A toy quadcopter needs a rotor that turns clockwise, seen from above. Heights are measured down from the shaft's top.

1. Shaft: 2.0 mm, with flats 1.5 mm apart over the top 4.5 mm; M1.2 cross hole 2.0 mm down, square to the flats, for a screw 4 mm long, its head 1.8 mm across and 0.5 mm high.
2. A loose spacer, 4.3 mm across, ends 18.0 mm down; leave 0.3 mm above it.
3. Duty: 0.6 N of lift at 6,100 rpm, 7 mN m.
4. Neighbours: a motor tower, 14.3 mm down, 8 to 18 mm from the axis; the next rotor's axis 148 mm away; a guard 80 mm from the axis.
5. Cap, 9.2 mm across: its rim sits 4.0 mm down, and its skirt (6.6 mm outside, 5.1 inside) reaches 6.5 mm down. Two legs in line with the screw, 2.2 mm wide, reach 8.7 mm; 0.42 mm barbs catch 7.5 mm down.
6. It will hit fingers and furniture, and must differ visibly from the anticlockwise type.
7. 200,000 a year.

Polypropylene bends when it hits something, where a stiffer plastic would splinter, so hub and both blades are one PP moulding.

The blades reach 67 mm from the axis. That leaves 14 mm to a like neighbour and 13 mm to the guard. A 5.4 mm stem lifts them over the motor tower. Each blade is about 20 mm wide at its widest, 21.5 mm from the axis, and 9 mm at the tip. Its slope falls from 23° to 11°, because the tip moves faster, and it thins from 1.6 to 0.9 mm.

The bore's two flats take the torque with 0.03 mm of play a side. The cross screw carries the lift; its head sits on a flat 1.8 mm from the axis. Round this central post a groove takes the cap's skirt, and two windows cored from below form the ledges for its barbs. Only the screw's hole needs side cores.

One raised dot under each blade marks the clockwise type.

CAD program (CadQuery, mm):

```python
"""Propeller CW. z points up along the shaft, whose top is at z = 67. The spinner is the brief's cap."""

import math
import cadquery as cq

DOT_D = 1.2
DOT_H = 0.25
DOT_PITCH = 2.2
BLADE_DOT_X = 14
SHAFT_D = 2
SHAFT_TOP = 67
FLATS_Z, FLATS_W = 62.5, 1.5
CROSS_Z = 65
CROSS_D = 1.2
CROSS_SEAT = 1.8
STEM_Z = 49.3
STEM_D = 5.4
HUB_Z = 58
HUB_TOP = 63
HUB_D = 9.2
POST_D = 4
SKIRT_D = 6.6
SKIRT_Z = 60.5
SKIRT_PLAY = 0.08
LEG_W = 2.2
LEG_Z = 58.3
BARB = 0.42
LEDGE_Z = 59.5
SPINNER_TOP = 72.3
BLADE_PLAN = [(2, -2.6, 0), (9, -5.2, 8), (21.5, -11.5, 1.5), (66.5, -4.7, 1.5), (67, 4.7, 2), (21.5, 9.3, 14), (2, 2.9, 0)]
BLADE = [(1, 61, 0.4, 7, 1.7), (10, 60.6, 0.43, 10, 1.4), (22, 60.3, 0.39, 13.5, 1.15), (45, 60.4, 0.29, 11, 1), (69, 60.5, 0.19, 7.5, 0.9)]
CAMBER, BLADE_EDGE = 0.012, 0.6


def tan(degrees):
    return math.tan(math.radians(degrees))


def outline(corners):
    """A sketch through corners x, y, radius."""
    points = [(x, y) for x, y, _ in corners]
    sketch = cq.Sketch().polygon(points + points[:1])
    for x, y, r in corners:
        if r:
            sketch = sketch.reset().vertices(cq.selectors.NearestToPointSelector((x, y, 0))).fillet(r)
    return sketch.reset()


def peg(at, z0, z1, d, draft=0.7):
    """A round boss or core pin, d across at its free end z1 and thicker toward its root z0."""
    high = abs(z1 - z0)
    cone = cq.Solid.makeCone(d / 2 + high * tan(draft), d / 2, high, cq.Vector(*at, z0), cq.Vector(0, 0, z1 - z0))
    return cq.Workplane(obj=cone)


def hand_dots(hand, x, z):
    """The raised dots that mark the type, one for clockwise and two for anticlockwise, under a face at z."""
    return [peg((x + n * DOT_PITCH, 0), z + 0.5, z - DOT_H, DOT_D, 5) for n in range(1 if hand > 0 else 2)]


def revolved(profile):
    """A turned shape from its points radius, z."""
    return cq.Workplane("XZ").polyline(profile).close().revolve(360, (0, 0, 0), (0, 1, 0))


def beside_flats(play=0.0):
    """What the shaft's two flats leave free."""
    y = FLATS_W / 2 + play + 1
    return (
        cq.Workplane("XY", origin=(0, 0, FLATS_Z))
        .pushPoints([(0, y), (0, -y)])
        .box(4, 2, SHAFT_TOP - FLATS_Z, centered=(True, True, False))
    )


def blade_line(row, y):
    _, z, slope, _, _ = row
    return z + slope * y - CAMBER * y * y


def blade(hand):
    """One blade along +x; its high, leading edge is at -y for a clockwise rotor."""
    sections = []
    for row in BLADE:
        x, _, _, span, thick = row
        upper, lower = [
            [(-hand * y, blade_line(row, y) + side * t / 2) for y, t in ((-span, BLADE_EDGE), (0, thick), (span, BLADE_EDGE))]
            for side in (1, -1)
        ]
        section = (
            cq.Workplane("YZ", origin=(x, 0, 0))
            .spline(upper)
            .lineTo(*lower[-1])
            .spline(lower[::-1])
            .close()
        )
        sections.append(section.val())
    plan = outline([(x, -hand * y, r) for x, y, r in BLADE_PLAN])
    return cq.Workplane(obj=cq.Solid.makeLoft(sections)).intersect(
        cq.Workplane("XY").placeSketch(plan).extrude(SPINNER_TOP)
    )


def leg_slots(r0, r1, z0, z1, wide=LEG_W + 0.4):
    """Two opposite pieces of a ring, across the blades."""
    return revolved([(r0, z0), (r1, z0), (r1, z1), (r0, z1)]).intersect(
        cq.Workplane("XY").box(wide, 2 * HUB_D, SPINNER_TOP, centered=(True, True, False))
    )


def ledge_windows():
    """Cored from under the hub, up to the ledges that the spinner's barbs catch."""
    return leg_slots(STEM_D / 2 + 0.05, SKIRT_D / 2 + BARB + SKIRT_PLAY, HUB_Z - 1, LEDGE_Z)


def propeller_bore():
    r = SHAFT_D / 2 + 0.02
    return revolved([(0, STEM_Z), (r + 0.4, STEM_Z), (r + 0.13, STEM_Z + 0.4), (r, CROSS_Z - 3), (r, SHAFT_TOP), (0, SHAFT_TOP)]).cut(beside_flats(0.03))


hand = 1

stem, hub, post = STEM_D / 2, HUB_D / 2, POST_D / 2
prop = revolved([(0, STEM_Z), (stem - 0.3, STEM_Z), (stem - 0.1, STEM_Z + 0.3), (stem + 0.05, HUB_Z), (hub - 0.8, HUB_Z), (hub - 0.05, HUB_Z + 0.8), (hub, SKIRT_Z), (hub - 0.03, HUB_TOP), (0, HUB_TOP)])

marked_blade = blade(hand)
for dot in hand_dots(hand, BLADE_DOT_X, BLADE[1][1] - BLADE[1][4] / 2 - 0.1):
    marked_blade = marked_blade.union(dot)
prop = prop.union(marked_blade).union(marked_blade.rotate((0, 0, 0), (0, 0, 1), 180))

# Groove for the spinner's skirt, slots and ledges for its legs, and the post with the cross screw's seat
groove = SKIRT_D / 2 + SKIRT_PLAY
prop = (
    prop.cut(cq.Workplane("XY", origin=(0, 0, SKIRT_Z - 0.2)).circle(groove).extrude(HUB_TOP + 1 - (SKIRT_Z - 0.2)))
    .cut(leg_slots(0, groove, LEG_Z - 0.2, HUB_TOP))
    .cut(ledge_windows())
    .union(peg((0, 0), HUB_Z - 0.5, SHAFT_TOP, POST_D))
    .cut(
        cq.Workplane("XY", origin=(0, hand * (CROSS_SEAT + 1), CROSS_Z - 1.3))
        .box(POST_D, 2, 5, centered=(True, True, False))
    )
    .cut(cq.Workplane("XZ", origin=(0, 0, CROSS_Z)).circle(CROSS_D / 2 + 0.05).extrude(post + 0.5, both=True))
    .cut(propeller_bore())
)

result = prop
```
